Design the plain middle length in the rear half of a soft rolling robot. It is 23.5 mm long on a line 4.2 mm above the leg tips, almost straight at rest, and must join a soft length at each end as one piece. Both joints are 10 mm wide and 7.3 mm high, with flanks upright to 3 mm.

Together with the length behind it, it makes up nearly all of a 47 mm half that has to curl 180 degrees toward the belly in about 0.1 s. The only force is the pull of two strands, 0.62 mm thick, 4 mm apart and 1.6 mm above the leg tips, at 0.6 N rated for both. Lamps of 2.5 by 2 by 1.4 mm sit across both joints on the left flank, 2.6 mm up, under clear domes 3.6 mm across that are sunk 0.4 mm into the flank. Their 0.08 mm leads run through the length and must not be stretched. Ten a year are made.

Stiffness decides everything here. With wedge legs at a pitch of 4.7 mm and about 5 mm of solid back, I estimate a second moment of 85 mm⁴. In Shore 10A silicone of 0.24 MPa, a half turn over 47 mm takes 0.24 × 85 × π / 47 = 1.36 N mm. Taut strands ride on the belly side of their 1.5 mm channels, 3.1 mm below the neutral fibre, so they must pull 0.44 N of the 0.6 N available.

The notches also give the belly somewhere to go. A full curl takes 18 degrees a pitch, and each notch starts with about 50, so the legs don't touch.

The leads lie in a 1 mm slit, open below for laying them in, with its roof on the 4.2 mm line. Half a lamp pocket is left in each end face, and a groove behind the front one brings its leads in above the strands. The waist is cast in the second shot between two cured lengths, and bonds to both as it cures.

CAD program (CadQuery, mm):

```python
"""Waist. Its origin lies in the front joint, at the leg tips and midway between the flanks.
X runs toward the tail and Z straight up as the robot stands, so the length slopes down toward the tail by 10 to 18 degrees."""

import math
import cadquery as cq

LENGTH = 100
BEND_H = 4.2
HEAD_RISE = 78  # slope of the bending line at the tip of the head
ARCS = [(24, 65), (10, 22), (10, -1), (20, 10), (36, -12)]  # length, and degrees turned toward the belly
WIDTH = 10
FLANK_H = 3
HEIGHTS = [(0, 5.5), (34, 7.3), (66, 7.3), (LENGTH, 6.8)]  # station, height of the back
MID = 47.5
LEG_PITCH = 4.7
LEG_TIP = 2.2
LEG_TIP_R = 1
NOTCH_H = 2.6  # to the point of the vee
NOTCH_R = 0.3
LEGS = [MID + k * LEG_PITCH for k in range(6)]
NOSE = 4
MARKER_PITCH = 5 * LEG_PITCH
WAIST = (MID, MID + MARKER_PITCH)
BORE_D = 1.5
COIL_H = 1.6
COIL_Y = 2
SLIT_W = 1
MARKER_H = 2.6
EMITTER_L = 2.5  # subminiature T-3/4 package
EMITTER_W = 2
EMITTER_T = 1.4
JOINT_L = 3.5  # room for the solder joints on both pins
JOINT_W = 1.2
LEAD_ROOM = 0.3  # beside the emitter, for the lead of its further pin
LEAD_WAY = 0.6  # a groove from the pocket to the next notch, and through its root to the slit, clear of the coil
LEAD_WAY_H = 2.8
LEAD_WAY_DEPTH = 0.8
COVER_R = 1.8
COVER_SEAT = 0.4
SIDES = (-COIL_Y, COIL_Y)


def on_line(s, h, y=0):
    """The frame at a station, from the tip of the head."""
    x, z, slope = 0, 0, HEAD_RISE
    for arc in ARCS:
        length, turn = arc
        run = s if arc is ARCS[-1] else min(s, length)
        turned = turn * run / length
        chord = 2 * run / math.radians(turned) * math.sin(math.radians(turned / 2)) if turned else run
        x += chord * math.cos(math.radians(slope - turned / 2))
        z += chord * math.sin(math.radians(slope - turned / 2))
        slope, s = slope - turned, s - run
    return cq.Location((x, y, z), (0, 1, 0), -slope) * cq.Location((0, 0, h - BEND_H))


FRONT_JOINT = cq.Vector(*on_line(MID, 0).toTuple()[0])


def station(s, h=0, y=0):
    return cq.Location(FRONT_JOINT * -1) * on_line(s, h, y)


def at(s, h, along=0):
    """A point in side view."""
    x, _, z = (station(s, h) * cq.Location((along, 0, 0))).toTuple()[0]
    return x, z


def height(s):
    (a, first), (b, second) = next(pair for pair in zip(HEIGHTS, HEIGHTS[1:]) if s <= pair[1][0])
    return first + (second - first) * (1 - math.cos(math.pi * (s - a) / (b - a))) / 2


def fibre(first, last, h, y=0):
    """The arcs that run beside the bending line between two stations."""
    joints = [sum(length for length, _ in ARCS[:k]) for k in range(1, len(ARCS))]
    stops = [first, *[s for s in joints if first < s < last], last]
    return [
        cq.Edge.makeThreePointArc(*[cq.Vector(*station(s, h, y).toTuple()[0]) for s in (a, (a + b) / 2, b)])
        for a, b in zip(stops, stops[1:])
    ]


def dome(top, bottom):
    """The body's section between two heights."""
    half = WIDTH / 2
    return (
        cq.Workplane("YZ")
        .moveTo(-half, FLANK_H)
        .lineTo(-half, bottom)
        .lineTo(half, bottom)
        .lineTo(half, FLANK_H)
        .ellipseArc(half, top - FLANK_H, 0, 180)
        .close()
        .val()
    )


def belly():
    """The air under the legs."""
    vees = [(at(a, 0, LEG_TIP / 2), at((a + b) / 2, NOTCH_H), at(b, 0, -LEG_TIP / 2)) for a, b in zip(LEGS, LEGS[1:])]
    front, rear = at(LEGS[0], 0, -LEG_PITCH), at(LEGS[-1], 0, 2 * LEG_PITCH)
    below = min(front[1], rear[1]) - NOTCH_H
    tips = [spot for vee in vees for spot in vee[::2]]
    roots = [vee[1] for vee in vees]

    def among(spots):
        return lambda e: any(math.hypot(e.Center().x - x, e.Center().z - z) < 0.01 for x, z in spots)

    return (
        cq.Workplane("XZ", origin=(0, WIDTH, 0))
        .polyline([front, *[spot for vee in vees for spot in vee], rear, (rear[0], below), (front[0], below)])
        .close()
        .extrude(2 * WIDTH)
        .edges("|Y").filter(among(tips)).fillet(LEG_TIP_R)
        .edges("|Y").filter(among(roots)).fillet(NOTCH_R)
    )


def channel(first, last, y):
    """A round section along the coil's path."""
    path = fibre(first, last, COIL_H, y)
    start = cq.Plane(path[0].startPoint(), (0, 1, 0), path[0].tangentAt(0))
    return cq.Workplane(start).circle(BORE_D / 2).sweep(cq.Wire.assembleEdges(path), transition="transformed")


def slit(first, last, below=NOTCH_H, width=SLIT_W):
    roof, floor = fibre(first, last, BEND_H, width / 2), fibre(first, last, -below, width / 2)
    front = cq.Edge.makeLine(floor[0].startPoint(), roof[0].startPoint())
    rear = cq.Edge.makeLine(roof[-1].endPoint(), floor[-1].endPoint())
    outline = cq.Wire.assembleEdges([*roof, rear, *reversed(floor), front])
    return cq.Workplane(obj=cq.Solid.extrudeLinear(outline, [], cq.Vector(0, -width, 0)))


def marker_pocket():
    """The seat of a cover and the pocket of its emitter, with room for its solder joints and for one lead to pass beside it."""
    return (
        cq.Workplane("XZ")
        .circle(COVER_R)
        .extrude(2 * COVER_SEAT)
        .moveTo(0, 0)
        .rect(EMITTER_L, EMITTER_W)
        .extrude(-EMITTER_T)
        .moveTo(0, 0)
        .slot2D(JOINT_L, JOINT_W)
        .extrude(-EMITTER_T)
        .moveTo(0, EMITTER_W / 2)
        .slot2D(EMITTER_L - 2 * LEAD_ROOM, 2 * LEAD_ROOM)
        .extrude(-EMITTER_T)
    )


def placed(tool, frame):
    return cq.Workplane(obj=tool.val().moved(frame))


first, last = WAIST

# The domed back, lofted over the whole body and cut to the length between two joints
steps = 32
stations = [NOSE + (LENGTH - NOSE) * k / steps for k in range(steps + 1)]
sections = [dome(height(s), -LEG_TIP_R).moved(station(s)) for s in stations]
span = (
    cq.Workplane("XZ", origin=(0, WIDTH, 0))
    .polyline([at(first, -WIDTH), at(first, 2 * WIDTH), at(last, 2 * WIDTH), at(last, -WIDTH)])
    .close()
    .extrude(2 * WIDTH)
)
body = cq.Workplane(obj=cq.Solid.makeLoft(sections, False)).intersect(span)

# Wedge legs, coil channels and slit
body = body.cut(belly())
for y in SIDES:
    body = body.cut(channel(first - 1, last + 1, y))
body = body.cut(slit(first - 1, last + 1))

# Half a marker's pocket at either joint
for s in WAIST:
    body = body.cut(placed(marker_pocket(), station(s, MARKER_H, COVER_SEAT - WIDTH / 2)))

# The leads' groove toward the tail, and its way through the next notch to the slit
groove = cq.Workplane("XZ").rect(LEG_PITCH, LEAD_WAY).extrude(2 * LEAD_WAY_DEPTH)
way = cq.Workplane("XZ").rect(LEAD_WAY, 2 * LEAD_WAY).extrude(WIDTH)
body = body.cut(placed(groove, station(MID, LEAD_WAY_H, LEAD_WAY_DEPTH - WIDTH / 2)))
body = body.cut(placed(way, station(MID + LEG_PITCH / 2, LEAD_WAY_H - LEAD_WAY / 2)))

result = body
```
